Floor between the motor and the gears of a small servo; 100,000 a year. Origin: middle of the 40.5 x 20.2 mm body, z = 0 at the top joint.
- Lower joint at z -6.5, on an aluminium case with 1.2 mm walls.
- Output bearing, bore 5, at x -10.1, z -2 to 1; 115 N sideways. The output gear turns on its outer ring: an 11.4 mm hub from z -2 up, a 17.4 mm wheel from z -0.2 up. A 3 mm sensor shaft passes through the bearing; the sensor (10 mm body, face at z -5.4, upper faces of its ears at z -9.1) hangs below on two 1.7 mm screws at 6.8 mm radius, on a line 60° from x.
- Flanged bushes, 3.4 mm body, 0.3 mm flange: running faces at x 0.9, z -3.7 and x 9.9, z 0.8.
- Motor at x 10.35, face at z -6.1, boss 4.5 x 1.2, M1.6 screws at y ±6. Its 3.8 mm pinion reaches z -2.5.
- Pinion drives a 16.3 mm wheel at x 0.9, z -3.6 to -2.6.
- A 14.8 mm wheel, hollowed to 8.4 mm from below, turns round x 9.9 above z -2.2.
- Cover pegs, 1.5 mm, at x -4.8 and 14.4, y 8.1, reaching z -2.4.
- Case screws, 2 mm, at ±17.85, ±7.7.

The deck has to place four gear axes from one piece, so it is a single moulding in PA6-GF30 with a 1.4 mm floor.

The bearing sits on a hollow boss, 5.04 mm for a light press, with a bore of about 3.3 mm for the sensor shaft. At the boss's foot, 115 N × 3.5 mm over about 18 mm³ gives 22 MPa. A low rib ties the foot to both side walls.

The bush at x 9.9 stands almost over the motor pinion. A hood therefore covers the pinion, about 0.4 mm clear of the hollow wheel that turns round it, and carries the bush on a 5.4 mm post. The hood must open towards the wheel. That window continues down through the floor, so the core forms it from below and the mould needs no slide.

The motor's seat is 4.53 mm and undrafted for 1.4 mm, because it sets a gear centre. Ribbed holes grip the cover's pegs: four ribs in one, two in the other, so the pair isn't over-constrained. Lips underneath locate the aluminium case.

CAD program (build123d, mm):

```python
"""Gear deck. Here z = 0 is the underside of the servo: the top joint, the brief's z = 0, is at 28.2. x and y are the brief's."""

import math
from collections import namedtuple
from build123d import *

LENGTH, WIDTH, CORNER = 40.5, 20.2, 0.5
CASE_TOP = 21.7
DECK_TOP = 28.2
WALL, COVER_WALL, RIB = 1.2, 1.1, 0.8
DRAFT, INNER_DRAFT, SHUT_DRAFT = 0.5, 1, 3  # degrees: outside, inside, steel on steel
EDGE, LEAD_IN = 0.2, 0.3
INNER_R = 0.35  # inside corners of the mouldings
SCREW_INSET = 2.4
SCREW_BOSS_R = 2
SCREW_X, SCREW_Y = LENGTH / 2 - SCREW_INSET, WIDTH / 2 - SCREW_INSET
SCREW_CLEAR_D = 2.25
LIP_T, LIP_H, CASE_PLAY = 0.8, 1.2, 0.08  # lips that set the deck to the aluminium case
END_LIP_Y, END_LIP_L = 5.1, 1.8
DOWEL_XS = (-4.8, 14.4)
DOWEL_Y = 8.1
DOWEL_D = 1.5
DOWEL_DEEP = 3
DOWEL_HOLE, DOWEL_CRUSH, DOWEL_BOSS_D, DOWEL_BOSS_TOP = 1.7, 0.02, 3, 27.6  # ribs in the holes grip the first peg both ways, the second only across
Gear = namedtuple("Gear", "module teeth shift backlash pressure_angle", defaults=(20,))
SHIFT, PINION_LASH, WHEEL_LASH = 0.3, 0.01, 0.05  # the anodised skin takes up 0.025, which leaves each mesh 0.035 of backlash
OUTPUT_PRESSURE_ANGLE = 25  # stouter teeth where a knock on the horn arrives
MOTOR_PINION, WHEEL_1 = Gear(0.3, 10, SHIFT, PINION_LASH), Gear(0.3, 53, -SHIFT, WHEEL_LASH)
PINION_1, WHEEL_2 = Gear(0.3, 12, SHIFT, PINION_LASH), Gear(0.3, 48, -SHIFT, WHEEL_LASH)
PINION_3, OUTPUT_WHEEL = Gear(0.4, 13, SHIFT, PINION_LASH, OUTPUT_PRESSURE_ANGLE), Gear(0.4, 42, -SHIFT, WHEEL_LASH, OUTPUT_PRESSURE_ANGLE)


def tip_d(gear):
    return gear.module * (gear.teeth + 2 + 2 * gear.shift)


def centres(pinion, wheel):
    return pinion.module * (pinion.teeth + wheel.teeth) / 2


OUTPUT_X = -10.1
CENTRE_X = OUTPUT_X + centres(PINION_3, OUTPUT_WHEEL)  # gears 1 and 3
SECOND_X = CENTRE_X + centres(PINION_1, WHEEL_2)  # gear 2
MOTOR_X = CENTRE_X + centres(MOTOR_PINION, WHEEL_1)
FLOOR_TOP, FLOOR_T = 24.2, 1.4  # the deck's floor
BUSH_D = 3.4
BUSH_L = 1.8
BUSH_FLANGE_T = 0.3
BUSH_BOSS_D = 5.4
PINION_1_L = 3.4
PINION_2_L = 7.7
PINION_3_L = 8.8
PROUD = 0.1
GEAR_1_Z = FLOOR_TOP + BUSH_FLANGE_T
GEAR_3_Z = GEAR_1_Z + PINION_1_L
GEAR_TOP = GEAR_3_Z + PINION_3_L
GEAR_2_Z = GEAR_TOP - PINION_2_L
Bearing = namedtuple("Bearing", "bore outside width")
LOWER = Bearing(5, 9, 3)
OUTPUT_Z = 26.2
RELIEF_H = 0.2
DECK_GRIP = 0.04
CRUSH_R = 0.25
DECK_SEAT_D = LOWER.bore + DECK_GRIP
HOOD_R, HOOD_ROOF, HOOD_TOP, GEAR_GAP = 3.4, 26, 27, 0.35
LEDGE_D, BOSS_BORE, BOSS_RIB_H = 6, 3.3, 1.4  # the hollow boss under the lower bearing
SIDE_LIP_X, SIDE_LIP_L, NEST_H = -7, 7, 1.4
DECK_SEAT_TOP = OUTPUT_Z + LOWER.width - RELIEF_H
HOOD_POST_TOP = GEAR_2_Z - BUSH_FLANGE_T
MOTOR_Z = 22.1
MOTOR_BOSS_D = 4.5
MOTOR_SCREW_Y = 6
MOTOR_SCREW_CLEAR = 1.8
MOTOR_SEAT_D, MOTOR_SEAT_L = MOTOR_BOSS_D + 0.03, 1.4  # in the deck, without draft
POT_Z = FLOOR_TOP - FLOOR_T
POT_D = 10
POT_EAR_Z = 3.7
POT_EAR_R = 6.8
POT_EAR_ANGLE = 60
POT_FLOAT = 0.2  # each way, so that the sensor can centre itself on the output gear before its screws are tightened
POT_SCREW_L = 4
POT_PILOT_D = 1.4
SMALL_BOSS_D = 3.4
SIDES = (1, -1)
SCREWS = [(i * SCREW_X, j * SCREW_Y) for i in SIDES for j in SIDES]
DOWELS = [(x, DOWEL_Y) for x in DOWEL_XS]


def polar(radius, angle):
    return radius * math.cos(math.radians(angle)), radius * math.sin(math.radians(angle))


def lean(height, angle):
    return height * math.tan(math.radians(angle))


POT_EARS = [polar(side * POT_EAR_R, POT_EAR_ANGLE) for side in SIDES]


def level(z):
    return Plane.XY.offset(z)


def discs(z, d, *places):
    with BuildSketch(level(z)) as sketch:
        with Locations(*places):
            Circle(d / 2)
    return sketch.sketch


def bars(z, *rectangles):
    """Each rectangle: centre x, centre y, length, width."""
    with BuildSketch(level(z)) as sketch:
        for x, y, length, width in rectangles:
            with Locations((x, y)):
                Rectangle(length, width)
    return sketch.sketch


def drafted(outline, height, angle, edge=0):
    """An extrusion up or down whose sides lean in by the draft angle; edge rounds its far rim."""
    neutral = level(outline.vertices()[0].Z)
    with BuildPart() as feature:
        for face in outline.faces():
            with BuildPart() as prism:
                extrude(face, height, dir=(0, 0, 1))
                draft([side for side in prism.faces() if abs(side.normal_at().Z) < 0.5], neutral, math.copysign(angle, height))
        if edge:
            fillet(feature.edges().group_by(Axis.Z)[-1 if height > 0 else 0], edge)
    return feature.part


def case_outline(z, inset=0):
    with BuildSketch(level(z)) as sketch:
        RectangleRounded(LENGTH - 2 * inset, WIDTH - 2 * inset, CORNER)
    return sketch.sketch


def corner_squares(z, reach, radius):
    with BuildSketch(level(z)) as sketch:
        with GridLocations(LENGTH, WIDTH, 2, 2):
            RectangleRounded(2 * reach, 2 * reach, radius)
    return sketch.sketch


def room(z, wall, lips=(), reach=SCREW_INSET + SCREW_BOSS_R, radius=SCREW_BOSS_R):
    """The inside of a moulded section, less its corner bosses and the pads that its lips stand on."""
    with BuildSketch(level(z)) as sketch:
        Rectangle(LENGTH - 2 * wall, WIDTH - 2 * wall)
        add(corner_squares(0, reach, radius), mode=Mode.SUBTRACT)
        for x, y, length, width in lips:
            at_end = abs(x) > SCREW_X
            with Locations((x + math.copysign(wall, x) / 2, y) if at_end else (x, y + math.copysign(wall, y) / 2)):
                Rectangle(length + wall * at_end, width + wall * (not at_end), mode=Mode.SUBTRACT)
    return sketch.sketch


def end_lips(inset, ys=(END_LIP_Y, -END_LIP_Y), length=END_LIP_L):
    return [(side * (LENGTH / 2 - inset - LIP_T / 2), y, LIP_T, length) for side in SIDES for y in ys]


def side_lips(inset, xs, length, thick=LIP_T):
    return [(x, side * (WIDTH / 2 - inset - thick / 2), length, thick) for side in SIDES for x in xs]


def hood_cone(grown=0):
    """The outside of the hood over the motor pinion, carried on down to the motor."""
    foot = MOTOR_Z - 1
    with BuildPart() as cone:
        add(drafted(discs(foot, 2 * (HOOD_R + grown + lean(FLOOR_TOP - foot, SHUT_DRAFT)), (MOTOR_X, 0)), HOOD_TOP - foot, SHUT_DRAFT))
    return cone.part


def hood_window():
    """Opens the hood towards wheel 1, and the floor under it, so that the mould needs no slide."""
    with BuildPart() as window:
        add(drafted(discs(MOTOR_Z, tip_d(WHEEL_1) + 2 * GEAR_GAP + 2 * lean(HOOD_ROOF - MOTOR_Z, INNER_DRAFT), (CENTRE_X, 0)), HOOD_ROOF - MOTOR_Z, INNER_DRAFT))
        add(hood_cone(), mode=Mode.INTERSECT)
    return window.part


lips = end_lips(WALL + CASE_PLAY) + side_lips(WALL + CASE_PLAY, (SIDE_LIP_X,), SIDE_LIP_L)
output, centre, second, motor = (OUTPUT_X, 0), (CENTRE_X, 0), (SECOND_X, 0), (MOTOR_X, 0)
motor_screws = [(MOTOR_X, side * MOTOR_SCREW_Y) for side in SIDES]
pot_screws = [(OUTPUT_X + x, y) for x, y in POT_EARS]
with BuildPart() as deck:
    add(drafted(case_outline(DECK_TOP), CASE_TOP - DECK_TOP, DRAFT))
    add(drafted(room(DECK_TOP, COVER_WALL), FLOOR_TOP - DECK_TOP, INNER_DRAFT, INNER_R), mode=Mode.SUBTRACT)
    add(drafted(room(CASE_TOP, WALL, lips), POT_Z - CASE_TOP, INNER_DRAFT, INNER_R), mode=Mode.SUBTRACT)
    add(drafted(bars(CASE_TOP, *lips), -LIP_H, INNER_DRAFT))
    chamfer(deck.edges().group_by(Axis.Z)[0], EDGE)

    # above the floor: the hollow boss of the lower bearing, and the hood with the second pin's post
    with BuildSketch(level(FLOOR_TOP)) as ledge:
        add(discs(0, LEDGE_D, output))
        add(discs(0, tip_d(WHEEL_1) + 2 * GEAR_GAP - 0.2, centre), mode=Mode.SUBTRACT)
    add(drafted(ledge.sketch, OUTPUT_Z - FLOOR_TOP, INNER_DRAFT))
    add(drafted(bars(FLOOR_TOP, (OUTPUT_X, 0, RIB + 0.1, WIDTH - WALL)), BOSS_RIB_H, INNER_DRAFT))
    extrude(discs(OUTPUT_Z, DECK_SEAT_D, output), DECK_SEAT_TOP - OUTPUT_Z)
    chamfer(deck.faces().sort_by(Axis.Z)[-1].edges(), LEAD_IN)
    add(drafted(discs(FLOOR_TOP, 2 * HOOD_R, motor), HOOD_TOP - FLOOR_TOP, SHUT_DRAFT))
    add(drafted(discs(HOOD_TOP, BUSH_BOSS_D, second), HOOD_POST_TOP - HOOD_TOP, INNER_DRAFT))
    nest = (tip_d(WHEEL_1) + COVER_WALL) / 2 + LEAD_IN  # two ribs keep gear 1 in place until the pin of gear 3 comes through it
    add(drafted(bars(FLOOR_TOP, *[(CENTRE_X, side * nest, RIB + 0.1, COVER_WALL) for side in SIDES]), NEST_H, INNER_DRAFT))

    # the ribbed holes for the top cover's pegs
    with BuildSketch(level(FLOOR_TOP)) as bosses:
        with Locations(*DOWELS):
            Circle(DOWEL_BOSS_D / 2)
            Rectangle(DOWEL_BOSS_D, DOWEL_BOSS_D / 2, align=(Align.CENTER, Align.MIN))
        with Locations(DOWELS[1]):
            Rectangle(DOWEL_BOSS_D, DOWEL_BOSS_D, align=(Align.MIN, Align.CENTER))
    add(drafted(bosses.sketch, DOWEL_BOSS_TOP - FLOOR_TOP, DRAFT))
    with BuildSketch(level(DOWEL_BOSS_TOP)) as holes:
        for place, ribs in zip(DOWELS, (4, 2)):
            with Locations(place):
                Circle(DOWEL_HOLE / 2)
                with PolarLocations(DOWEL_D / 2 - DOWEL_CRUSH + CRUSH_R, ribs, start_angle=90):
                    Circle(CRUSH_R, mode=Mode.SUBTRACT)
    extrude(holes.sketch, -DOWEL_DEEP, mode=Mode.SUBTRACT)

    # under the floor: seats of the motor, the centre pin and the potentiometer
    add(drafted(discs(POT_Z, MOTOR_BOSS_D + 2 * WALL, motor) + discs(POT_Z, SMALL_BOSS_D + 0.4, *motor_screws), MOTOR_Z - POT_Z, INNER_DRAFT))
    add(drafted(bars(POT_Z, (MOTOR_X, 0, RIB + 0.1, WIDTH - WALL)), MOTOR_Z + LEAD_IN - POT_Z, INNER_DRAFT))
    add(drafted(discs(POT_Z, BUSH_BOSS_D, centre), MOTOR_Z + PROUD - POT_Z, INNER_DRAFT))
    add(drafted(discs(POT_Z, POT_D + 2 * WALL, output), -2, INNER_DRAFT))
    add(drafted(discs(POT_Z, SMALL_BOSS_D, *pot_screws), -POT_EAR_Z, INNER_DRAFT))
    add(drafted(discs(POT_Z - POT_EAR_Z, POT_D + 2 * POT_FLOAT + 0.1, output), POT_EAR_Z, DRAFT), mode=Mode.SUBTRACT)

    add(hood_window(), mode=Mode.SUBTRACT)
    extrude(discs(MOTOR_Z, MOTOR_SEAT_D, motor), MOTOR_SEAT_L, mode=Mode.SUBTRACT)
    add(drafted(discs(MOTOR_Z + MOTOR_SEAT_L, MOTOR_SEAT_D, motor), HOOD_ROOF - MOTOR_Z - MOTOR_SEAT_L, DRAFT), mode=Mode.SUBTRACT)
    add(drafted(discs(POT_Z, BOSS_BORE + 0.1, output), DECK_SEAT_TOP - POT_Z, DRAFT), mode=Mode.SUBTRACT)
    extrude(discs(FLOOR_TOP, BUSH_D, centre), MOTOR_Z - FLOOR_TOP, mode=Mode.SUBTRACT)
    extrude(discs(HOOD_POST_TOP, BUSH_D, second), -BUSH_L - PROUD, mode=Mode.SUBTRACT)
    add(drafted(discs(MOTOR_Z, MOTOR_SCREW_CLEAR + 0.1, *motor_screws), FLOOR_TOP - MOTOR_Z, DRAFT), mode=Mode.SUBTRACT)
    add(drafted(discs(POT_Z - POT_EAR_Z, POT_PILOT_D, *pot_screws), POT_SCREW_L + 0.1, DRAFT), mode=Mode.SUBTRACT)
    add(drafted(discs(CASE_TOP, SCREW_CLEAR_D, *SCREWS), DECK_TOP - CASE_TOP, DRAFT), mode=Mode.SUBTRACT)

result = deck.part
```
